The load hook of a 1 t hoist turns under load on a thrust ball bearing. This nut joins the hook's shank to the bearing. Heights are from the bearing's top face.
- Worst pull: 15.7 kN, down the shank.
- Shank: M16 x 1.5, ending 7 mm above the face; the thread is 16 mm long, with 1.5 mm of plain shank below it.
- Bearing: 51104, 10 mm high. Its upper washer has a 20 mm bore and is 34.8 mm across. The nut centres it and turns with it.
- A 3 mm pin, 30 mm long, crosses the shank 4 mm above the face and must keep the nut from turning on the thread.
- The holder leaves a space 35.2 mm across and 8 mm high above the bearing.
- 3,000 nuts a year, for damp workshops.

Only 8 mm of height is free above the bearing, too little for a good length of thread. So the nut also reaches down into the bearing: a 33 mm flange, 7 mm thick, with a 19.95 mm spigot 8 mm long below it. The spigot centres the washer, and together they give 15 mm of thread.

The flange presses on the washer over the ring from 20 to 33 mm: 15,700 / 541 = 29 MPa. C45 carries that without hardening. The nut is turned from bar, tapped and zinc plated.

A slot 3.2 mm wide and 5 mm deep runs right across the top and takes the pin. The pin lies between 1.5 and 4.5 mm below the top, so it locks the nut without standing out. The slot fits the pin at every half turn, which sets the height in steps of 0.75 mm.

CAD program (CadQuery, mm):

```python
"""Swivel nut. z = 0 is the spigot's lower end; the bearing's top face is at z = 8."""

import cadquery as cq

SWIVEL = [(20, 8.5), (16, 17.5)]
SWIVEL_NUT = [(19.95, 8), (33, 7)]
NUT_SLOT = (3.2, 5)
EDGE = 0.5

(neck_d, neck_l), (head_d, head_l) = SWIVEL_NUT

# Steps of (diameter, length) up from z = 0, chamfered at both ends.
nut = (
    cq.Workplane("XY")
    .circle(neck_d / 2)
    .extrude(neck_l)
    .faces("<Z")
    .edges()
    .chamfer(EDGE)
    .faces(">Z")
    .workplane()
    .circle(head_d / 2)
    .extrude(head_l)
    .faces(">Z")
    .edges()
    .chamfer(EDGE)
)

# Bore, and slot for the locking pin
nut = (
    nut.faces(">Z")
    .workplane()
    .hole(SWIVEL[1][0])
    .faces(">Z")
    .workplane()
    .rect(NUT_SLOT[0], 2 * head_d)
    .cutBlind(-NUT_SLOT[1])
)

result = nut
```
